Four legs hold up a roller conveyor that feeds a palletizing robot. Design one leg.

Heights are from the floor:

- A 12 mm thick plate, 60 mm square, is welded under the leg. It carries the levelling foot, and its top is at 112 mm.
- A folded saddle is welded over the leg's upper end. Its cheeks are 60 mm apart inside, its top's underside is at 537 mm, and its inside bend radius is 3 mm.
- A brace 40 mm wide and 60 mm high, centred at 206 mm, is welded to the leg's inner face.

The conveyor weighs 95 kg and can hold four 16 kg cartons. Someone may also lean 1 kN on one corner. The levelling foot's M12 stud rises up to 80 mm into the leg. The floor is dry.

480 legs a year.

The leg carries about 390 N of conveyor and cartons, and 1.4 kN with someone leaning on it. Strength doesn't decide the section; the joints do.

Square tube of 60 mm fills the saddle between its cheeks and matches the foot's plate, so both weld on without packing. Its flat side takes the brace, and the hollow inside leaves room for the levelling stud. With a 3 mm wall the section is about 660 mm², so 1.4 kN gives 2 MPa. The wall suits welding to the thicker plate below.

S235 tube is simply sawn to 421 mm. The top end then stands at 533 mm, 4 mm below the saddle's top, which keeps its square edge clear of the 3 mm bend radius. The weld along the cheeks carries the load. The tube needs no holes.

The model, in FreeCAD:

```python
"""Leg; z = 0 is its lower end, 112 mm above the floor."""

import FreeCAD as App
import Part
from FreeCAD import Vector

CONV_Z = 540
LEG = (60, 3)
LEG_Z = 100
LEG_HEAD_T = 3
LEG_PLUG_T = 12


def make_rounded_bar(w, h, r, length):
    """Solid bar along z, centred on the axis, with rounded long edges."""
    bar = Part.makeBox(w, h, length, Vector(-w / 2, -h / 2, 0))
    corners = [e for e in bar.Edges
               if abs(e.Vertexes[0].Z - e.Vertexes[1].Z) > length / 2]
    return bar.makeFillet(r, corners)


def make_box_section(w, h, wall, length):
    """Rectangular tube along z."""
    outer = make_rounded_bar(w, h, 2 * wall, length)
    inner = make_rounded_bar(w - 2 * wall, h - 2 * wall, wall, length)
    return outer.cut(inner)


leg = make_box_section(LEG[0], LEG[0], LEG[1], CONV_Z - 2 * LEG_HEAD_T - 1 - LEG_Z - LEG_PLUG_T)

result = leg
Part.show(result)
```
